Two air-driven racks turn an indexing table, and each ends its stroke against one of these adjustable stops. The stop sits in an M14x1 thread through a 17 mm aluminium front plate. Distances are from the plate's outer face, inwards.

The stopping face belongs at 18 mm, to be set by hand from outside with a 5 mm hexagon key; a quarter turn should move it no more than 0.25 mm. A threaded clamp grips the screw from one side between 0.5 and 7.5 mm and keeps the setting.

On one side a shock absorber arrives: first its 8 mm rod, on the centreline, then a collar 12 mm across with an 8.1 mm hole. On the other side it is a steel pin with a 10 mm flat end, backed by a buffer, at about 0.3 to 0.4 m/s. Air then holds the rack there with 1,571 N. This happens every four seconds, two shifts a day, in oil mist. Plan for 1,000 a year.

A headless screw is enough: one end is the stop, the other takes the key. It is 19 mm long, so with the stopping face at 18 mm it stands 1 mm proud outside and threads fill the plate's whole thickness. The 1 mm pitch gives 0.25 mm for a quarter turn.

The inner end is flat and solid, because the absorber's rod lands on its centre. Its chamfer is only 0.8 mm. That leaves a face 12.4 mm across, just wider than the 12 mm collar. Under the collar the air's force makes 1,571 / 62 = 25 MPa.

The 5 mm hexagon socket is 5 mm deep, with a drilled relief to 6.5 mm for the broach's chips. So 12.5 mm of solid steel stays behind the stopping face.

It is turned from 42CrMo4, a tough steel for a face that is struck every four seconds. A thin zinc coat of 5 µm protects the outer end from rust and still lets the fine thread turn.

CAD program (build123d, mm):

```python
"""Stop screw. z is 0 on the keyed end, 1 mm outside the plate's outer face, and points outwards; the stopping face is at -19."""

from build123d import *

M14X1 = (14, 1, 13)
STOP_L = 19
STOP_KEY = (5, 5)
STOP_CHAMFER = 0.8
DOWN = (Align.CENTER, Align.CENTER, Align.MAX)


def drill(d, depth):
    Cylinder(d / 2, depth, align=DOWN, mode=Mode.SUBTRACT)


def hexagon(flats, z0, z1):
    with BuildPart() as prism:
        with BuildSketch(Plane.XY.offset(z0)):
            RegularPolygon(flats / 2, 6, major_radius=False)
        extrude(amount=z1 - z0)
    return prism.part


with BuildPart() as screw:
    Cylinder(M14X1[0] / 2, STOP_L, align=DOWN)
    chamfer(screw.edges().filter_by(GeomType.CIRCLE), STOP_CHAMFER)
    add(hexagon(STOP_KEY[0], -STOP_KEY[1], 0), mode=Mode.SUBTRACT)
    drill(STOP_KEY[0], STOP_KEY[1] + 1.5)

result = screw.part
```
